- Sits on a small servo and turns a robot's head through a larger gear.
- Datum: the end of the servo's output shaft, which points down.
- Servo: 25-tooth spline, 5.9 mm across and 3.8 mm long, with an M3 thread in its end. Its case begins at the top of the spline.
- Mating gear: acetal, module 1, 44 teeth, 36 mm away; its teeth reach from 2.9 mm above the datum to 4.1 mm below. With the head straight, one of its teeth points at this gear, and a dimple in its underside marks that tooth.
- Torque: 0.33 N m with the servo stalled.
- The servo's middle must match the head's when the gears are put together.
- Dry, indoors, not greased.
- 2,000 a year.

With 44 teeth opposite and 36 mm between centres, this gear has 28. Stall puts 0.33 N m / 14 mm = 24 N on the teeth, about 10 MPa over the mating gear's 7 mm face. Acetal carries that. But plain acetal wears and squeaks when it runs dry on plain acetal, so this gear must be moulded in a grade with PTFE.

Its own face is 8 mm, so it overlaps the other gear by 0.5 mm at each side and small height errors don't matter. The top stays 0.4 mm clear of the servo's case.

The spline is moulded in, 3.4 mm deep, so no separate servo horn is needed. An M3 screw from below holds the gear, and its head lies in a 2.6 mm recess.

Hollows in both faces leave a 2.5 mm web between hub and rim, for even cooling. A dimple in the underside faces the other gear's mark when both are at their middle.

The model, in FreeCAD:

```python
"""Neck pinion. The end of the servo's shaft, the brief's datum, lies at z = -15.4."""

import math
import FreeCAD as App
import Part
from FreeCAD import Vector

TOOTH_PLAY = 0.12  # modules
NECK_MODULE = 1
SERVO_TEETH = 28
TIMING_MARK = (1.2, 0.4, 1.4)  # diameter, depth, and distance inside the roots of the teeth
NECK_GEAR_Z, NECK_GEAR_FACE = -19.5, 7


def tan(angle):
    return math.tan(math.radians(angle))


def peg(x, y, z0, z1, d, draft=0):
    """A round from z0, where it is d across, to z1; it widens by the draft."""
    base, axis, length = Vector(x, y, z0), Vector(0, 0, z1 - z0), abs(z1 - z0)
    if draft:
        return Part.makeCone(d / 2, d / 2 + length * tan(draft), length, base, axis)
    return Part.makeCylinder(d / 2, length, base, axis)


def gear(module, teeth, z0, z1):
    """Involute spur teeth, 20 degrees, with backlash for moulded gears; a tooth points along x."""
    pitch = module * teeth / 2
    base, root, tip = pitch * math.cos(math.radians(20)), pitch - 1.25 * module, pitch + module
    involute = lambda r: math.tan(math.acos(base / r)) - math.acos(base / r)
    half = lambda r: (math.pi - 2 * TOOTH_PLAY) * module / (4 * pitch) + involute(pitch) - involute(max(r, base))
    at = lambda r, a: Vector(r * math.cos(a), r * math.sin(a), z0)
    edges, step, knee = [], 2 * math.pi / teeth, (root + tip) / 2
    for k in range(teeth):
        up, down = ([at(r, k * step + way * half(r)) for r in (root, knee, tip)] for way in (-1, 1))
        edges += [
            Part.Arc(*up).toShape(),
            Part.LineSegment(up[2], down[2]).toShape(),
            Part.Arc(*down[::-1]).toShape(),
            Part.LineSegment(down[0], at(root, (k + 1) * step - half(root))).toShape(),
        ]
    return Part.Face(Part.Wire(edges)).extrude(Vector(0, 0, z1 - z0))


def ring_of(radius, angles):
    return [(radius * math.cos(math.radians(a)), radius * math.sin(math.radians(a))) for a in angles]


SPLINE_Z = (-11.6, -15.4)


def spline(z0, z1):
    """The servo's output: 25 teeth on 5.9."""
    points = [ring_of(2.95 - 0.3 * (k % 2), [7.2 * k])[0] for k in range(50)]
    outline = [Vector(x, y, z0) for x, y in points]
    return Part.Face(Part.makePolygon(outline + outline[:1])).extrude(Vector(0, 0, z1 - z0))


def timing_mark(teeth, angle, face):
    """A dimple in a gear's underside. The two marks face each other with the head straight and the servo at its middle."""
    d, depth, inside = TIMING_MARK
    return peg(*ring_of(NECK_MODULE * (teeth / 2 - 1.25) - inside, [angle])[0], face, face + depth, d)


low, high, hollow = NECK_GEAR_Z - 0.5, NECK_GEAR_Z + NECK_GEAR_FACE + 0.5, NECK_MODULE * (SERVO_TEETH - 8)
pinion = gear(NECK_MODULE, SERVO_TEETH, low, high)
pinion = pinion.cut(peg(0, 0, SPLINE_Z[1] - 2, low, hollow, 1))
pinion = pinion.cut(timing_mark(SERVO_TEETH, 180 - 180 / SERVO_TEETH, low))
pinion = pinion.cut(peg(0, 0, high, SPLINE_Z[1] + 0.5, hollow + 0.5, -1).cut(peg(0, 0, high, SPLINE_Z[1], 10, 1)))
pinion = pinion.cut(spline(SPLINE_Z[1], high))
pinion = pinion.cut(peg(0, 0, low, high, 3.2))

result = pinion
Part.show(result)
```
